An 18 kg battery module stands on a shelf and must not slide forward or lift at its front, even when the cabinet is jolted in a crane with a force equal to the module's weight, 177 N; for service it has to come free from the front with simple tools. From the module's middle at the shelf's front edge (x right, z up), the shelf's lip hangs to z −22 with M5 threads at x ±90, z −14, and flush with its face stand two toes of the module, 40 mm wide at x ±60 from z 3 to 20, each with an 8 mm peg, 5 mm long, at z 8.5. Cooling air enters between the toes at z 2.5 to 7, the module's front panel overhangs from z 17.5, and the module below reaches z −25; the cabinets need 48,000 a year.

Lip and toes lie in one plane, so a flat plate across both does the whole job. It is pierced and blanked from galvanised strip in one stroke, with no bends and no later coating.

The plate is 204 × 39 mm. It ends level with the lip below and 0.5 mm under the front panel above. Two M5 screws hold it to the lip, and its upper part bears on the toes.

A forward jolt of 177 N acts about 24 mm above the screws. Across the screw line, 193 mm of metal 2.5 mm thick bends at 177 × 24 / 201 mm³ = 21 MPa on average.

Two slots take the pegs. They are 8.6 mm high, so the front can lift only about 0.3 mm, and 15 mm long, so the module may stand a few millimetres to one side. A third slot, 70 × 5 mm, lies between the toes and lets the cooling air in under the cells.

The model, in build123d:

```python
"""Module retainer. Screwed to the shelf's lip once the module is home: it presses the toes back, and holds their pegs down. Origin: the module's."""

from build123d import *

CLEAR = {3: 3.4, 4: 4.5, 5: 5.5, 6: 6.6, 8: 9, 10: 11, 12: 14}  # clearance holes
SHELF_LIP = 22
CELL_Z = 7
WALL = 2.5
FASCIA_Z = 17.5
EAR_X, EAR_Z, RETAINER_W, RETAINER_T, RETAINER_VENT = 90, -14, 204, 2.5, (70, 5)
TOE_X = 60
TOE_PEG_Z = 8.5
RETAINER_SLOT = (15, 8.6)


def front(y):
    """Sketch in x, z; a positive amount comes forward."""
    return Plane.XZ.offset(-y)


def both(a):
    return (-a, a)


def grid(us, vs):
    return [(u, v) for u in us for v in vs]


def circles(plane, points, d):
    with BuildSketch(plane) as sketch, Locations(*points):
        Circle(d / 2)
    return sketch.sketch


def slots(plane, points, length, width, turn=0):
    with BuildSketch(plane) as sketch, Locations(*points):
        SlotOverall(length, width, turn)
    return sketch.sketch


def rectangles(plane, points, w, h, r=0):
    with BuildSketch(plane) as sketch, Locations(*points):
        RectangleRounded(w, h, r) if r else Rectangle(w, h)
    return sketch.sketch


def span(plane, u0, u1, v0, v1, r=0):
    return rectangles(plane, [((u0 + u1) / 2, (v0 + v1) / 2)], abs(u1 - u0), abs(v1 - v0), r)


CUT = Mode.SUBTRACT
TOE_PEGS = grid(both(TOE_X), [TOE_PEG_Z])

with BuildPart() as p:
    extrude(span(front(0), *both(RETAINER_W / 2), -SHELF_LIP, FASCIA_Z - 0.5, 3), RETAINER_T)
    extrude(circles(front(0), grid(both(EAR_X), [EAR_Z]), CLEAR[5]), RETAINER_T, mode=CUT)
    extrude(slots(front(0), TOE_PEGS, *RETAINER_SLOT), RETAINER_T, mode=CUT)
    extrude(slots(front(0), [(0, (WALL + CELL_Z) / 2)], *RETAINER_VENT), RETAINER_T, mode=CUT)  # air passes under the cells

result = p.part
```
